Laboratories fit their own 12 mm electrodes to a bioreactor's headplate. The headplate's threads run right through and offer nothing to seal an electrode on; this part supplies that.

- Port: PG13.5 thread through a 12 mm plate, with a seat 24.5 mm wide and 1.2 mm deep for a 20.5 × 1.5 mm O-ring.
- Next port fitting: begins 24 mm from this port's axis.
- Electrode: 12 mm stem with a 12 × 2.5 mm O-ring, to be squeezed to 2 mm under a collar 18 mm wide and 1.8 mm thick. A free-turning PG13.5 nut with 12.4 mm of thread presses on the collar.
- Without an electrode: a cap with a PG13.5 spigot 11 mm long and a 20.5 × 1.5 mm O-ring closes it.
- Tightened with a pin spanner.
- 0.7 bar, culture vapour, steam at 121 °C.
- 600 a year, two in each system.

The electrode needs a flat floor under its O-ring. I put one at the bottom of a PG13.5 socket, 15 mm deep, with a 12.4 mm hole for the stem. O-ring, collar and nut thread add up to 2 + 1.8 + 12.4 = 16.2 mm, so the nut's head stays 1.2 mm off the mouth and all its force reaches the seal.

The lower end is a PG13.5 spigot 11 mm long, which stays inside the plate. Above it a 27 mm body covers the port's O-ring seat and leaves more than 10 mm to the next fitting. The mouth has its own recess, 24.5 mm wide and 1.2 mm deep, which squeezes the cap's O-ring by 20%.

A 4 mm spanner hole lies below the socket's floor, where the wall is 7.3 mm thick and the hole cannot break through.

All sealing faces are round, so the part is turned. 316L, electropolished, suits culture vapour and steam.

CAD program (CadQuery, mm):

```python
"""Probe adapter."""

from math import radians, tan
import cadquery as cq

PG = (20.4, 1.411)
ELECTRODE_HOLE = 12.4
PORT_LENGTH = 11
PORT_SEAT = 1.2
ADAPTER_FLOOR = 9

d, pitch = PG
root = round(d - 1.4 * pitch, 1)

# the head, with a threaded end under z = 0, its chamfer, and its relief under the shoulder
body = (
    cq.Workplane("XY")
    .circle(27 / 2)
    .extrude(24)
    .edges("%CIRCLE")
    .chamfer(0.3)
    .faces("<Z")
    .workplane()
    .circle(root / 2)
    .extrude(2)
    .faces("<Z")
    .workplane()
    .circle(d / 2)
    .extrude(PORT_LENGTH - 2)
    .faces("<Z")
    .edges()
    .chamfer(0.7 * pitch)
)

# PG13.5 port for a 12 mm electrode
body = (
    body.faces(">Z")
    .workplane(origin=(0, 0, 24))
    .hole(24.5, PORT_SEAT)
    .faces(">Z")
    .workplane(origin=(0, 0, 24))
    .cboreHole(round(d - pitch, 1), d, 12.8, 24 - ADAPTER_FLOOR)
    .faces(">Z")
    .workplane(origin=(0, 0, 24))
    .hole(ELECTRODE_HOLE)
)

# for a pin spanner DIN 1810 B
spanner_hole = (
    cq.Workplane("YZ", origin=(0, 0, 4.5))
    .polyline([
        (27 / 2 + 1, 0),
        (27 / 2 + 1, 2),
        (27 / 2 - 3, 2),
        (27 / 2 - 3 - 2 / tan(radians(59)), 0),
    ])
    .close()
    .revolve(360, (0, 0, 0), (1, 0, 0))
)

result = body.cut(spanner_hole)
```
